A soft tread needs a hard bearing inside it. Design the sleeve on which one small roller of a mecanum wheel spins.

- Axle: a fixed steel pin, 2 mm thick, without lubrication.
- The wheel's flanges close the space at both ends, 25.85 mm apart. The sleeve takes the end thrust and must stay free to turn.
- A soft tread is formed round it: 25 mm long, 11.4 mm thick outside at the middle and 8.6 at the ends. It wants at least 1.9 mm of material everywhere and must not slide off lengthwise.
- Load: 5 N across the pin, up to 3.7 N along it.
- Pins are pushed in by hand, so they must find the hole.
- Dry rooms with some floor dust.
- 108,000 pieces a year at the lowest price each.

Unlubricated running on steel under light load suits PA6: even if only the narrowest 5 mm of the bore carries, 5 N on 2 × 5 mm is 0.5 N/mm². At 108,000 a year it is injection moulded.

A length of 25.4 mm leaves 0.45 mm of end play. The end rings take the thrust at 3.7 / 9.4 = 0.4 N/mm².

A long thin bore is hard to core from one side, so two pins meet in the middle. The bore is 2.2 mm there and opens to 2.44 near the ends, which is the draft that the pins need. The last 0.3 mm flares to 3 mm, to guide the steel pin in.

The outside falls from 5 mm to 4.6 at the ends, which leaves 2 mm for the tread where the barrel is thinnest. In the middle a collar, 6 mm thick and 2 mm wide, locks the tread lengthwise. It sits where the barrel is thickest, and the mould parts there, so that it needs no slides.

CAD program (build123d, mm):

```python
"""Roller core."""

from build123d import *

CORE_L, CORE_D, CORE_END_D, CORE_BORE = 25.4, 5, 4.6, 2.2
CORE_COLLAR_D, CORE_COLLAR_L = 6, 2


def outline(corners):
    """A face through corners (x, y) or (x, y, radius)."""
    clockwise = sum(a[0] * b[1] - a[1] * b[0] for a, b in zip(corners, [*corners[1:], corners[0]])) < 0
    face = Face(Wire.make_polygon([c[:2] for c in corners[::-1 if clockwise else 1]]))
    for x, y, radius in (c for c in corners if len(c) > 2):
        face = face.fillet_2d(radius, [face.vertices().sort_by_distance((x, y, 0))[0]])
    return face


def turned(profile):
    """A face in the XZ plane through (radius, z) corners, to revolve about z."""
    return Plane.XZ * outline(profile)


def core_outside():
    """The roller core's outer contour as (radius, z), from one end to the other."""
    half = [(CORE_END_D / 2, CORE_L / 2), (CORE_D / 2, CORE_COLLAR_L / 2 + 0.5), (CORE_COLLAR_D / 2 - 0.05, CORE_COLLAR_L / 2)]
    return [*half, (CORE_COLLAR_D / 2, 0), *[(r, -z) for r, z in reversed(half)]]


mouth = [(CORE_BORE / 2 + 0.42, -CORE_L / 2), (CORE_BORE / 2 + 0.12, 0.3 - CORE_L / 2)]  # lead-in, then draft to the middle
with BuildPart() as core:
    revolve(turned([*core_outside(), *mouth, (CORE_BORE / 2, 0), *[(r, -z) for r, z in reversed(mouth)]]), Axis.Z)

result = core.part
```
